Motor leads rise through a steel pipe in the middle of a robot's swing axis. As the robot turns by up to 180° either way, they twist and can rub on the pipe's mouths. This part guards a mouth.

- Pipe: 95 mm bore, opened to 99 mm for the first 12 mm at each end.
- The harness fills a circle of 80 mm and should keep at least 5 mm of room all round.
- The guarded pipe is pushed through a 105 mm shaft seal at assembly, so nothing may stand out beyond its 105 mm outside.
- Grease and damp are present. The part must stay put without screws.
- One for each end: 800 a year.

Leads that twist for years need a smooth, slippery edge, so the collar is acetal. At 800 a year it is turned from tube, with no mould to pay for.

Its sleeve fills the pipe's 12 mm counterbore and is 0.09 mm larger than the 99 mm seat, so it presses in. A small taper at the tip starts it straight. The press alone won't hold it: for each degree of cooling acetal shrinks about 0.01 mm more than the steel across this seat, so some 9 °C takes up the whole 0.09 mm, and creep takes its share too. The lower collar could then drop out. So a ridge 0.5 mm high and 2 mm wide runs round the sleeve's middle, sloped toward the tip and square behind, and snaps into a groove in the seat. The pipe's designer is asked for this groove at each end: 0.6 mm deep and 2.5 mm wide, its middle 6 mm from the pipe's end. On its way in the ridge is squeezed by 1.09 mm, or 1.1 % of its diameter, which acetal stands. With the press all gone and 40 °C of cooling, the sleeve is 0.4 mm loose; even when it lies against one side of the seat, the ridge still reaches 0.1 mm into the groove on the other. The bore is 93 mm, which leaves 6.5 mm round the harness.

Outside the pipe a rim 6 mm high covers the steel edge. It is 104 mm across, just under the pipe's 105, so it passes the seal. Inside the rim the bore opens in steps of slope from 93 to 101 mm. This bell mouth lets a lead lean over without meeting a corner. At the sleeve's other end, inside the pipe, a square edge would stand 1 mm proud of the pipe's 95 mm bore, where a lead can rub or its plug catch. A 1.5 mm chamfer opens the collar's bore to 96 mm there, so that its end lies 0.5 mm behind the pipe's bore.

CAD program (CadQuery, mm):

```python
"""Pipe collar."""

import cadquery as cq

PIPE_BORE = 95

COLLAR_SEAT = PIPE_BORE + 4
COLLAR_L = 12
RIDGE_AT = -COLLAR_L / 2
RIDGE = [(0.045, RIDGE_AT - 1), (0.545, RIDGE_AT + 0.5), (0.545, RIDGE_AT + 1), (0.045, RIDGE_AT + 1)]  # snaps into a groove in the pipe's seat
# The first two points chamfer the bore's inner end, so that no square edge stands proud of the pipe's bore
PIPE_COLLAR = [(COLLAR_SEAT / 2 + out, z) for out, z in ((-3, 1.5 - COLLAR_L), (-1.5, -COLLAR_L), (-0.5, -COLLAR_L), (0.045, 1 - COLLAR_L), *RIDGE, (0.045, 0), (2.5, 0), (2.5, 6), (1, 6), (-1.2, 4.5), (-2.5, 2), (-3, -1))]

# one in each end of the pipe; its bell mouth keeps the harness off the steel
collar = cq.Workplane("XZ").polyline(PIPE_COLLAR).close().revolve(360, (0, 0), (0, 1))

result = collar
```
